This tray carries a pump's mains-voltage controller. Datum: outlet axis and stub face; x forward, z up.

A 53.75 mm threaded neck passes through on the axis. Its union nut, 62.6 mm across, turns under the tray and reaches up to z 22. The water duct's plate is screwed down at (−3, ±36) and (23, ±27.5), z 36, and passes on 20 N m of pipe torque. A gauge foot sits at (−4, 50), z 44. A pressure chamber of up to 36 radius lies along x from −94 to −36, its axis at z 46; its drip spout points down at x −56.3. The circuit board's underside is at z 66, with screws at (−147, ±20), (−78, −46) and (20.5, −48.5); its mains end lies behind x −100.

Behind x −105 is a terminal box, top at z 24, with two screw bosses at (−162, ±18), z 28, and a 23 mm cable chimney at x −180. A cover closes the top on foam fitted 2 mm thick. Leaks and splashes occur. 20,000 a year.

Live parts call for a flame-retardant plastic, and so many supports for a moulding, so I use PC-ABS V0 with 2.5 mm walls.

The floor has three levels. It is at z 25 round the neck and at 28 over the terminal box. Between them a sump drops to z 5, because the chamber reaches down to z 10. The sump has three 5 mm drains and a 7.5 mm hole for the spout. Behind it a dam crosses the tray to keep leaking water from the board's mains end. Trimmed to the rim at z 43.2, it would stop water that runs along the floor, but leave 22.8 mm open to spray below the board. So its middle goes on up to z 64, 68 mm wide above the rim so that it clears the foam and the cover. That leaves gaps of some 2 mm under the board and at each end.

Posts rise to each screwed part, hollow or bored so that they don't sink. The duct's four posts stand 36 mm from the axis, so 20 N m puts about 140 N on each. On a post 9.5 across and 9 high that is some 15 MPa.

Four corner pillars stand 2 mm above the rim. The cover is screwed down onto them, which sets the foam's thickness.

The part in CadQuery (millimetres):

```python
"""Tray."""

import math
import cadquery as cq

STUB_X = 55
G134 = 53.75
RIM_GAP = 2
CHIMNEY_X = -125
CHIMNEY_D = 23
TRAY_SCREWS = [(-107, -18), (-107, 18)]
WALL, SEAM_Z, JOINT = 2.5, 41, 2.2
CASE_X, CASE_L, CASE_W, CASE_BOW, TAIL_END, TAIL_W, WAIST_R = -30, 133, 136, 4, -198, (64, 78), 12
CASE_R, TAIL_R, SEAM_R = 7, 12, 20
SEAM = [(60, 0), (-106, 0), (-178, 19), (-230, 19)]
FLOOR_Z, SUMP_Z, TAIL_Z, SUMP_X = 25, 5, 28, -32
DAM_X = -102
DRAINS = [(-44, -52), (-44, 52), (-88, 0)]
CASE_SCREWS = [(CASE_X + i * 59.5, j * 61) for i in (-1, 1) for j in (-1, 1)]
GAUGE_AT = (-18, 50)
CHAMBER_X = -48
CHAMBER_Z = 46
VENT_Z = -8.3
EAR = 14
DUCT_STEP = 36
PLATE_T = 4
BODY_SCREWS = [(x, s * y) for x, y in ((-3, 36), (23, 27.5)) for s in (-1, 1)]
BOARD_Z = 66
BOARD_SCREWS = [(-147, -20), (-147, 20), (-78, -46), (20.5, -48.5)]

# The bowed sides of the case: radius, and distance of the centre from the middle of the case
END_R = CASE_W ** 2 / (8 * CASE_BOW) + CASE_BOW / 2
SIDE_R = CASE_L ** 2 / (8 * CASE_BOW) + CASE_BOW / 2
END_C = END_R - CASE_L / 2 - CASE_BOW
SIDE_C = SIDE_R - CASE_W / 2 - CASE_BOW


def turned(*corners, at=(0, 0)):
    """Revolves a half section of (r, z) corners."""
    section = cq.Workplane("XZ").polyline(corners).close()
    return section.revolve(360, (0, 0, 0), (0, 1, 0)).translate((*at, 0))


def peg(d, z0, z1, draft=0.0, at=(0, 0)):
    """A round boss or hole, d across at z0, narrowing by the draft toward z1."""
    tip = d / 2 - abs(z1 - z0) * math.tan(math.radians(draft))
    return turned((0, z0), (d / 2, z0), (tip, z1), (0, z1), at=at)


def smooth_outline(circles, inset, z):
    """A smooth counterclockwise outline along (x, y, r) circles; a negative r curves inward."""
    following = circles[1:] + circles[:1]
    normals = []  # where each circle hands over to the next
    for (x0, y0, r0), (x1, y1, r1) in zip(circles, following):
        length = math.hypot(x1 - x0, y1 - y0)
        ux, uy = (x1 - x0) / length, (y1 - y0) / length
        lean = (r0 - r1) / length
        if abs(lean) > 1 - 1e-9:  # the circles touch
            lean, side = round(lean), 0
        else:  # a straight line joins them
            side = math.sqrt(1 - lean ** 2)
        normals.append((lean * ux + side * uy, lean * uy - side * ux))

    edges = []
    for k, ((x, y, r), (x1, y1, r1)) in enumerate(zip(circles, following)):
        r, r1 = r - inset, r1 - inset
        start, end = (math.degrees(math.atan2(r * v, r * u)) for u, v in (normals[k - 1], normals[k]))
        if r > 0:
            edges.append(cq.Edge.makeCircle(r, (x, y, z), (0, 0, 1), start, end))
        else:
            edges.append(cq.Edge.makeCircle(-r, (x, y, z), (0, 0, 1), end, start, False))
        u, v = normals[k]
        p, q = cq.Vector(x + r * u, y + r * v, z), cq.Vector(x1 + r1 * u, y1 + r1 * v, z)
        if (q - p).Length > 1e-6:
            edges.append(cq.Edge.makeLine(p, q))
    return cq.Wire.assembleEdges(edges)


def prism(circles, inset, z0, z1, draft):
    """A smooth outline, from z0 to z1, narrowing by the draft."""
    narrowing = abs(z1 - z0) * math.tan(math.radians(draft))
    wires = [smooth_outline(circles, inset, z0), smooth_outline(circles, inset + narrowing, z1)]
    return cq.Workplane(obj=cq.Solid.makeLoft(wires, True))


def mirrored(circles):
    """The same circles on the other side of the tray, in reverse order."""
    return [(x, -y, r) for x, y, r in reversed(circles)]


def under(line, lift=0.0):
    """All that lies under a side view's line of (x, z) corners."""
    side = [(line[0][0], -60), *[(x, z + lift) for x, z in line], (line[-1][0], -60)]
    return cq.Workplane("XZ").polyline(side).close().extrude(120, both=True)


def case_corner():
    """Centre of a round case corner, from the middle of the case."""
    reach = math.hypot(END_C, SIDE_C)
    along = ((END_R - CASE_R) ** 2 - (SIDE_R - CASE_R) ** 2 + reach ** 2) / (2 * reach)
    off = math.sqrt((END_R - CASE_R) ** 2 - along ** 2)
    x = (along * END_C + off * SIDE_C) / reach - END_C
    y = (off * END_C - along * SIDE_C) / reach
    return x, y


CORNER_X, CORNER_Y = case_corner()
REAR_BOW = (CASE_X + END_C, 0, END_R)
FRONT_BOW = (CASE_X - END_C, 0, END_R)
SIDE_BOW = (CASE_X, -SIDE_C, SIDE_R)
REAR_CORNER = (CASE_X - CORNER_X, CORNER_Y, CASE_R)
FRONT_CORNER = (CASE_X + CORNER_X, CORNER_Y, CASE_R)


def whole_plan(inset):
    """The case, and the tail that blends into it."""
    rear, front = TAIL_W[0] / 2 - inset, TAIL_W[1] / 2 - inset
    angle = math.atan2(front - rear, -70 - (TAIL_END + inset))
    c, s = math.cos(angle), math.sin(angle)
    line = 70 * s + front * c  # distance of the tail's side from the origin

    w = line + WAIST_R + inset
    t = REAR_BOW[0] * c - math.sqrt((END_R + WAIST_R) ** 2 - (w + REAR_BOW[0] * s) ** 2)
    waist = (t * c - w * s, t * s + w * c, -WAIST_R)

    x = TAIL_END + TAIL_R
    tail = (x, (line - TAIL_R + inset + s * x) / c, TAIL_R)

    half = [FRONT_CORNER, SIDE_BOW, REAR_CORNER, REAR_BOW, waist, tail]
    return [FRONT_BOW, *half, *mirrored(half)]


def sump_plan():
    """The rear part of the case."""
    x = SUMP_X + 0.5 - CASE_R
    y = math.sqrt((SIDE_R - CASE_R) ** 2 - (x - CASE_X) ** 2) - SIDE_C
    half = [(x, y, CASE_R), SIDE_BOW, REAR_CORNER]
    return [*half, REAR_BOW, *mirrored(half)]


def tray_form(inset):
    form = prism(whole_plan(inset), inset, 66, SUMP_Z, 1)
    form = form.cut(under([(60, FLOOR_Z), (-60, FLOOR_Z), (-70, TAIL_Z), (-210, TAIL_Z)], inset))
    sump = prism(sump_plan(), inset, 66, SUMP_Z + inset, 1).faces("<Z").edges().fillet(4 - inset)
    form = form.union(sump)
    if inset:
        for at in CASE_SCREWS:
            form = form.cut(peg(14.5, 0, 66, 0.6, at=at))
        for width, top in ((120, SEAM_Z + JOINT - 0.6), (74, BOARD_Z - 2)):
            dam = cq.Workplane("XY", origin=(DAM_X, 0, TAIL_Z)).rect(2.2, width).extrude(top - TAIL_Z, taper=0.6)
            form = form.cut(dam)
    return form


SLOPE = 0.01

top = SEAM_Z + JOINT
below_seam = (
    under(SEAM, top)
    .edges(cq.selectors.BoxSelector((-180, -1, top - 1), (-104, 1, top + 20)))
    .fillet(SEAM_R)
)
# The dam's middle goes on above the rim, clear of the foam and the cover, to keep spray from the mains end
dam_room = cq.Workplane("XY", origin=(DAM_X, 0, top - 1)).rect(4, 68).extrude(BOARD_Z - top, taper=0.6)
tray = tray_form(0).intersect(below_seam.union(dam_room)).cut(tray_form(WALL))

for x, y in BOARD_SCREWS:  # hollow posts
    floor = TAIL_Z if x < -100 else SUMP_Z if x < -30 else FLOOR_Z
    tray = (
        tray.union(peg(6.5, BOARD_Z, floor + 1, -2, at=(x, y)))
        .cut(peg(3, BOARD_Z - 12, floor - 1, -2, at=(x, y)))
        .cut(peg(2.4, BOARD_Z, BOARD_Z - 9.5, 0.6, at=(x, y)))
    )

for at in CASE_SCREWS:
    tray = (
        tray.union(peg(6, top, top + RIM_GAP, 1, at=at))  # the cover is screwed down onto these
        .cut(peg(2.4, top + RIM_GAP, top - 9.5, 0.6, at=at))
        .cut(turned((0, 0), (5, 0), (4.6, top - WALL), (3.1, top - WALL), (3, top - 12), (0, top - 12), at=at))
    )

for x, y, z in (
    *[(x, y, DUCT_STEP + SLOPE * abs(y)) for x, y in BODY_SCREWS],
    (GAUGE_AT[0] + EAR, GAUGE_AT[1], CHAMBER_Z - PLATE_T / 2),
):
    tray = tray.union(peg(9.5, FLOOR_Z + 1, z, 1, at=(x, y))).cut(peg(3.5, z, FLOOR_Z + 1, 0.6, at=(x, y)))

tray = tray.cut(peg(G134 + 0.8, FLOOR_Z, FLOOR_Z + WALL))
for d, (x, y) in ((CHIMNEY_D + 2, (CHIMNEY_X, 0)), *[(5.5, at) for at in TRAY_SCREWS]):
    tray = tray.cut(peg(d, TAIL_Z, TAIL_Z + WALL, at=(x - STUB_X, y)))
for d, at in ((7.5, (CHAMBER_X + VENT_Z, 0)), *[(5, at) for at in DRAINS]):  # leaks and condensate run out below
    tray = tray.cut(peg(d, SUMP_Z, SUMP_Z + WALL, at=at))

result = tray
```
